- Closes the terminal box of a motor against dust and hoses (IP55).
- Datum: the top of the box's rim.
- Box: rim 94 mm square, four M4 holes at ±42.5 mm each way, usable to 8 mm deep. The screws are M4 x 12 with 8 mm heads.
- Gasket: 94 mm square, open over 80 x 80, squeezed to 0.8 mm.
- Terminal studs end 7.8 mm below the rim. The wires that loop over them want another 8 mm above it.
- Height available above the rim: 25 mm.
- It has to be earthed through its screws, and comes off whenever the wiring is changed. 4,000 a year.

The wires need height in the middle, and the screws need a low, stiff edge. So the lid is a flat rim with a raised crown, die-cast in A380. Metal also lets the screws earth it, as long as their seats stay free of paint.

The rim is 94 mm square and 4 mm thick, which spreads the pull of four corner screws along the gasket. The screws then reach 7.2 mm into the box. The hollow is 80 mm square at the rim, so a sealing land 7 mm wide remains.

The crown brings the height to 12 mm. Under its 2.5 mm top the hollow is 9.5 mm deep, enough for the wires. Its corners are cut off at 45 degrees, which leaves the screw heads 0.6 mm clear.

The screw holes are cast with draft, 4.8 mm at the gasket and 4.5 at the top, and need no drilling.

The model, in FreeCAD:

```python
"""Lid. z = 0 is its underside, on the gasket, 0.8 mm above the top of the box's rim; z points up, away from the box."""

import math

import FreeCAD as App
import Part
from FreeCAD import Vector

TBOX = 85
LID = 94
LID_RIM = 4
LID_HIGH = 12
LID_SCREWS = [(x * TBOX / 2, y * TBOX / 2) for x in (-1, 1) for y in (-1, 1)]


def rounded_wire(centres, radius, z):
    """Equal-angled outline around corner centres, counter-clockwise from +x."""
    step = 360 / len(centres)
    arcs = [
        Part.makeCircle(radius, Vector(x, y, z), Vector(0, 0, 1), i * step, (i + 1) * step)
        for i, (x, y) in enumerate(centres)
    ]
    edges = []
    for arc, following in zip(arcs, arcs[1:] + arcs[:1]):
        start = arc.valueAt(arc.LastParameter)
        end = following.valueAt(following.FirstParameter)
        edges += [arc, Part.makeLine(start, end)]
    return Part.Wire(edges)


def tapered(centres, radius, z, height, taper):
    """Solid whose sides lean inwards by taper degrees."""
    top_radius = radius - height * math.tan(math.radians(taper))
    bottom = rounded_wire(centres, radius, z)
    top = rounded_wire(centres, top_radius, z + height)
    return Part.makeLoft([bottom, top], True, True)


def octagon_centres(size, corner, radius):
    """Corner centres of a square with cut corners, all rounded to radius."""
    h = size / 2 - radius
    k = size / 2 - corner - radius * (math.sqrt(2) - 1)
    return [(h, k), (k, h), (-k, h), (-h, k), (-h, -k), (-k, -h), (k, -h), (h, -k)]


def fillet_top(solid, z, radius):
    return solid.makeFillet(radius, [e for e in solid.Edges if e.CenterOfMass.z > z - 0.001])


def lid_outline():
    h = LID / 2 - 4.5
    return [(h, h), (-h, h), (-h, -h), (h, -h)]


def lid_hollow():
    high = LID_HIGH - 2.5
    hollow = tapered(octagon_centres(80, 11, 4), 4, 0, high, 6)
    return fillet_top(hollow, high, 1.5)


rim = tapered(lid_outline(), 4.5, 0, LID_RIM, 2)
crown = tapered(octagon_centres(LID - 3, 12.5, 6), 6, LID_RIM, LID_HIGH - LID_RIM, 25)
crown = fillet_top(crown, LID_HIGH, 2)
lid = rim.fuse(crown).removeSplitter()
lid = lid.cut(lid_hollow())

screw_top = 2.4 - LID_RIM * math.tan(math.radians(2))
for x, y in LID_SCREWS:
    lid = lid.cut(Part.makeCone(2.4, screw_top, LID_RIM, Vector(x, y, 0)))

result = lid
Part.show(result)
```
